A thin-walled aluminium tube, 12.7 mm in diameter with a 1 mm wall, crosses a spraying drone and carries a spray head at each end. It is held to a flat plate at two stations, and each station has one piece under the tube and one over it.
- Tube axis: 10.5 mm above the plate.
- The plate has 3.4 mm holes for M3 bolts, 9.5 mm either side of the axis.
- Load per station in a hard landing: about 40 N downward.
- The tube must neither turn nor slide, and must not be dented.
- It must be possible to lift the tube out for repair.
- Spray and dust.
- 2,000 pieces a year, counting upper and lower ones.

One shape can serve above and below the tube, so I make a half clamp and use it both ways up. It is 10.5 mm high from the tube's axis, which puts the axis where it belongs when the piece stands on the plate.

The bore is 12.7 mm, the tube's own size, so the grip spreads round the wall and doesn't dent it. Each half stops 0.3 mm short of the axis. The 0.6 mm gap between the two means that the bolts squeeze the tube before the halves meet.

With bolts 9.5 mm from the axis, a 3.2 mm hole leaves 1.55 mm of metal to the bore. A width of 25 mm leaves 1.4 mm outside. The load is small, so 6 mm along the tube is enough.

I mill it from 6061-T6, drill the bolt holes in a jig and anodise it.

The part in CadQuery (millimetres):

```python
"""Boom clamp, drawn as it sits over the tube, with the origin on the tube's axis; turned over, it stands on the plate."""

import cadquery as cq

CLAMP_H = 10.5
CLAMP_GAP = 0.3
CLAMP_EDGE = 0.8
CLAMP_HOLE = 3.2
BOOM_D = 12.7
BOOM_CLAMP_W = 25
BOOM_CLAMP_L = 6
BOOM_BOLT_Y = 9.5


def clamp_section(width, bore):
    """Half a split clamp, across a tube that lies along X."""
    return (
        cq.Sketch()
        .push([(0, (CLAMP_H + CLAMP_GAP) / 2)])
        .rect(width, CLAMP_H - CLAMP_GAP)
        .reset()
        .vertices()
        .fillet(CLAMP_EDGE)
        .reset()
        .circle(bore / 2, mode="s")
    )


result = (
    cq.Workplane("YZ")
    .placeSketch(clamp_section(BOOM_CLAMP_W, BOOM_D))
    .extrude(BOOM_CLAMP_L / 2, both=True)
    .faces(">Z")
    .workplane(origin=(0, 0, CLAMP_H))
    .pushPoints([(0, -BOOM_BOLT_Y), (0, BOOM_BOLT_Y)])
    .hole(CLAMP_HOLE)
)
```
